Design the round on/off key of a pocket scale. A finger presses it, and it works a small dome switch below.

Heights are from the top of the switch's button, on the key's axis:
- Switch button: 3.5 mm across, top at 0; it clicks after 0.25 mm at about 1.6 N and springs back.
- Console plate: from 2.5 to 4.1 mm, with a round hole of 8.9 mm.
- The neighbouring keys leave a circle of 11.2 mm free below the console.
- The shut cover is at 7.5 mm and must not press the key.

The key goes in from below before the circuit board, and must not fall out through the console. It should be easy to find by touch. Dry indoor use; 200,000 a year.

A round key may turn in its hole without harm, so it needs no arm or guide beyond the hole itself. I mould it in ABS and paint it silver.

The cap is 8.5 mm across, which leaves 0.2 mm all round, and its top is at 5.1 mm: 1 mm proud of the console for the finger, and 2.4 mm short of the shut cover. A flange 10.3 mm across holds it in. The flange passes inside the 11.2 mm circle and stops 0.2 mm below the console, so the key rests on the switch and isn't clamped.

The cap is hollow with 1 mm walls, to avoid a broad sink mark on top. A 2 mm stem in the middle reaches down to the button. It is twice as thick as the roof it hangs from, so it can still leave a small sink mark in the middle of the top, which silver paint will show. If the first mouldings have one, the stem must become a cross of 0.6 mm ribs, still 2 mm across. The mould parts on the flange, and the gate is on its rim, hidden under the console. The top edge is rounded 0.3 mm.

The model, in FreeCAD:

```python
"""Power key. Origin: the foot of its stem, on the switch."""

import math

import FreeCAD as App
import Part
from FreeCAD import Vector

DRAFT = 1
CEILING = 14
POWER_D, KEY_TOP, KEY_WALL, KEY_PLAY = 8.5, 16.6, 1, 0.2
ARM_T = 1
ARM_Z = CEILING - ARM_T
STEM_D = 2
FLANGE = 0.9
SWITCH_H = 4.3
BOARD_TOP = 7.2


def post(d, start, end, draft=DRAFT):
    """The circle at height start, drawn up or down to end and narrowing on its way."""
    height = abs(end - start)
    end_radius = d / 2 - height * math.tan(math.radians(draft))
    direction = Vector(0, 0, 1 if end > start else -1)
    return Part.makeCone(d / 2, end_radius, height, Vector(0, 0, start), direction)


foot = BOARD_TOP + SWITCH_H
arm, top = ARM_Z - KEY_PLAY - foot, KEY_TOP - foot

key = post(POWER_D, arm, top)
rim = [edge for edge in key.Edges if abs(edge.CenterOfMass.z - top) < 1e-4]
key = key.makeFillet(0.3, rim)
key = key.fuse(post(POWER_D + 2 * FLANGE, arm + ARM_T, arm))
key = key.cut(post(POWER_D - 2 * KEY_WALL, arm, top - KEY_WALL))
key = key.fuse(post(STEM_D, top - KEY_WALL, 0))

result = key.removeSplitter()
Part.show(result)
```
